Behind the blade of our kebab slicer, fat and scraps fly back toward the motor and the operator. A shield between the head's two side cheeks should stop them and lead them down to the tray.

Take the feeler's pivot as datum: x across, y toward the meat, z up.
- The cheeks' inner faces are at x −172 and x 126.
- The feeler swings back as far as y −23, at z −72.
- A rectangular beam crosses from cheek to cheek, with its rear edge near y −79.
- The knife's carrier runs rearward through the shield's plane. At y −90 it is 116 wide and its underside is at z −22.7; the motor's cover above it is 110 wide. The carrier is fixed to the cheeks; the cover can slide up to 3 mm forward or 2 mm back.
- Nothing may hang below z −130, as the head passes closely over the meat plate.

No load to speak of. It is wiped every night, so avoid ledges. One per machine, 300 machines a year.

One folded sheet closes the whole width of 298 mm between the cheeks and can be welded to both, which also ties them together. With no load to carry, 1.5 mm 304 is enough, and laser cutting and one bend make it.

The upper part stands upright at y −90, behind the beam and clear of the feeler's swing. At z −57 the sheet bends forward and runs down to y −43, z −118. That slope is about 52° from level, so fat and scraps slide off toward the tray and don't stay on a ledge. The lower edge keeps 12 mm above the limit.

The carrier has to pass through. I cut a notch from the top edge, open upward, so that the carrier and the motor's cover need no separate windows. It is 118 mm wide, 1 mm more than the carrier on each side, and goes down to z −24, 1.3 mm below its underside.

The part in FreeCAD (millimetres):

```python
"""Splash shield."""

import FreeCAD as App
import Part
from FreeCAD import Vector

SKIN = 1.5
X = Vector(1, 0, 0)

ARM_X = (-497, -186)
FLANGE_T = 8
LEFT_X = ARM_X[1] + FLANGE_T
LEFT_T = 6
RIGHT_X = 126
SHIELD_Y = -90
LEFT_FACE = LEFT_X + LEFT_T
CARRIER_HALF = 58


def bend_radius(t):
    return t if t < 3 else 1.5 * t


def fold(start, end, points, t):
    """Folded sheet from start to end along x; its metal lies left of the path through points."""
    r, path = bend_radius(t), [Vector(start, y, z) for y, z in points]
    ways = [(b - a).normalize() for a, b in zip(path, path[1:])]
    far = [path[0] + X.cross(ways[0]) * t]
    bends = []
    for p, u, v in zip(path[1:], ways, ways[1:]):
        q, inside = p + X.cross(u + v) * (t / (1 + u.dot(v))), u.cross(v).x > 0
        far.append(q)
        bends.append((p, r + t if inside else r))
        bends.append((q, r if inside else r + t))
    far.append(path[-1] + X.cross(ways[-1]) * t)

    profile = Part.Face(Part.makePolygon(path + far[::-1] + [path[0]]))
    sheet = profile.extrude(X * (end - start))
    for corner, radius in bends:
        middle = corner + X * ((end - start) / 2)
        edges = [e for e in sheet.Edges if e.CenterOfMass.distanceToPoint(middle) < 0.001]
        sheet = sheet.makeFillet(radius, edges)
    return sheet


shield = fold(LEFT_FACE, RIGHT_X, [(SHIELD_Y, 42), (SHIELD_Y, -57), (-43, -118)], SKIN)

half = CARRIER_HALF + 1
notch = Part.makeBox(2 * half, SKIN, 50 + 24, Vector(-half, SHIELD_Y, -24))
notch = notch.makeFillet(2, [e for e in notch.Edges if abs(e.BoundBox.YLength - SKIN) < 0.01])

result = shield.cut(notch).removeSplitter()
Part.show(result)
```
